- The middle gear of a three-stage reducer in a toy's wheel drive. It takes torque from a small pinion and passes it on to a large wheel.
- Datum: the lower of two bosses that hold it endwise; the upper boss is at z = 15.6 mm.
- It turns on a fixed 4 mm steel pin, greased.
- Driving pinion: acetal, module 0.8, 12 teeth, profile shift +0.35, axis 27.2 mm away, up to z = 7.3.
- Driven wheel: acetal, module 1.25, 56 teeth, shift −0.35, axis 42.5 mm away, z = 7.8 to 15.3; it can drift 0.3 mm down from there.
- Both of its meshes reduce by 56:12.
- Torque 0.32 N m rated and 0.77 N m at the current limit; about 370 rpm.
- Closed case, dry rooms and patios; it should run quietly.
- Two per toy, 40,000 a year.

Both mates are acetal, so I make this gear of PA6: unlike plastics wear better on each other. Wheel and pinion are one moulding, with no joint to slip.

The 56-tooth wheel is 6.6 mm wide and ends at z = 6.9, 0.9 mm short of the driven wheel, which overlaps it. This gear can rise by 0.3 mm and the driven wheel drop by 0.3 mm, which leaves 0.3 mm at the worst. A wheel 7 mm wide would end only 0.5 mm short: 0.1 mm too little, so they could rub. The 12-tooth pinion begins where the wheel ends, and is 8.4 mm wide. At the peak its teeth carry 0.77/0.0075 = 103 N. With a form factor of about 0.3 that is 103/(7.5 × 1.25 × 0.3) = 37 MPa, and 15 MPa at the rated torque.

That form factor supposes rounded roots, so the roots have radii of 0.3 mm on the pinion and 0.2 mm on the wheel. Sharp corners can about double the stress, to some 75 MPa at the peak, while moist PA6 yields at about 45 MPa. The mates' tips clear the root circles by 0.31 and 0.2 mm, so they don't touch the radii.

A shift of +0.35 thickens the pinion's roots, and the wheel has −0.35 to match its mate. Each tooth is thinned by 0.08 of its module for backlash.

The wheel is cored out to a 2.2 mm web, so that it cools evenly. The bore is 4.2 mm at the step between the gears and opens half a degree toward both ends, for the mould's pins.

The part in FreeCAD (millimetres):

```python
"""Second gear. z = 0 is 10.2 mm below the lower boss: heights here are 10.2 more than those from the boss."""

import math
import FreeCAD as App
import Part
from FreeCAD import Vector

SIDES = (1, -1)
BOSS_DRAFT = 0.5
STAGES = [(0.6, 12, 58), (0.8, 12, 56), (1.25, 12, 56)]  # module, pinion, wheel; from the motor on
SHIFT, BACKLASH = 0.35, 0.16
PINION_ROOT, WHEEL_ROOT = 0.3, 0.2  # radii in the tooth roots; the mates' tips pass over them
SECOND_Z = (10.5, 17.1, 25.5)  # the wheel ends 0.9 short of the driven wheel, as both can drift
GEAR_BORE = 4.2


def lean(length, angle=BOSS_DRAFT):
    return length * math.tan(math.radians(angle))


def cone(r1, r2, bottom, top):
    return Part.makeCone(r1, r2, top - bottom, Vector(0, 0, bottom))


def gear_outline(module, count, shift):
    """Involute teeth of 20 degrees. A pinion (positive shift) has a tooth toward +y, a wheel a gap toward -y."""
    pressure, pitch_r = math.radians(20), module * count / 2
    base_r, root_r, tip_r = pitch_r * math.cos(pressure), pitch_r + module * (shift - 1.25), pitch_r + module * (shift + 1)
    involute = lambda angle: math.tan(angle) - angle
    half = lambda r: (math.pi / 2 + 2 * shift * math.tan(pressure) - BACKLASH / 2) / count + involute(pressure) - involute(math.acos(min(base_r / r, 1)))
    at = lambda r, angle: Vector(r * math.cos(angle), r * math.sin(angle), 0)
    radius = PINION_ROOT if shift > 0 else WHEEL_ROOT
    low = math.sqrt(root_r * (root_r + 2 * radius))  # here the root's radius leaves the flank
    foot, step, bend = max(base_r, low), 2 * math.pi / count, math.atan(radius / low)
    arcs = [(0, 0.15, 0.35), (0.35, 0.7, 1)] if shift > 0 else [(0, 0.5, 1)]
    flank = [[foot + (tip_r - foot) * f for f in arc] for arc in arcs]
    edges = []
    for k in range(count):
        middle = (math.pi / 2 if shift > 0 else (step - math.pi) / 2) + k * step
        for hand in SIDES:
            for radii in flank:
                edges.append(Part.Arc(*[at(r, middle + hand * half(r)) for r in radii]).toShape())
            side = middle + hand * half(foot)
            if foot > low:
                edges.append(Part.LineSegment(at(low, side), at(foot, side)).toShape())
            first, last = at(low, side), at(root_r, side + hand * bend)
            centre = at(root_r + radius, side + hand * bend)
            toward = (first - centre) + (last - centre)
            edges.append(Part.Arc(first, centre + toward * (radius / toward.Length), last).toShape())
        edges.append(Part.Arc(*[at(tip_r, middle + f * half(tip_r)) for f in (-1, 0, 1)]).toShape())
        edges.append(Part.Arc(*[at(root_r, middle + a) for a in (half(foot) + bend, step / 2, step - half(foot) - bend)]).toShape())
    return Part.Face(Part.Wire(Part.sortEdges(edges)[0]))


def make_teeth(module, count, shift, start, end):
    return gear_outline(module, count, shift).translated(Vector(0, 0, start)).extrude(Vector(0, 0, end - start))


def core_wheel(part, module, count, hub_r, start, web):
    """Cores a gear wheel out between hub and rim, up to its web."""
    rim_r = module * (count / 2 - SHIFT - 1.25) - 2
    return part.cut(cone(rim_r, rim_r - 0.15, start, web).cut(cone(hub_r, hub_r + 0.15, start, web)))


stage = 1
heights = SECOND_Z

(module, _, wheel), (next_module, pinion, _), (start, step, end) = STAGES[stage], STAGES[stage + 1], heights
part = make_teeth(module, wheel, -SHIFT, start, step)
part = part.fuse(make_teeth(next_module, pinion, SHIFT, step, end))
part = core_wheel(part, module, wheel, 4.6, start, step - 2.2)
part = part.cut(cone(GEAR_BORE / 2 + lean(step - start), GEAR_BORE / 2, start, step))
part = part.cut(cone(GEAR_BORE / 2, GEAR_BORE / 2 + lean(end - step), step, end))

result = part
Part.show(result)
```
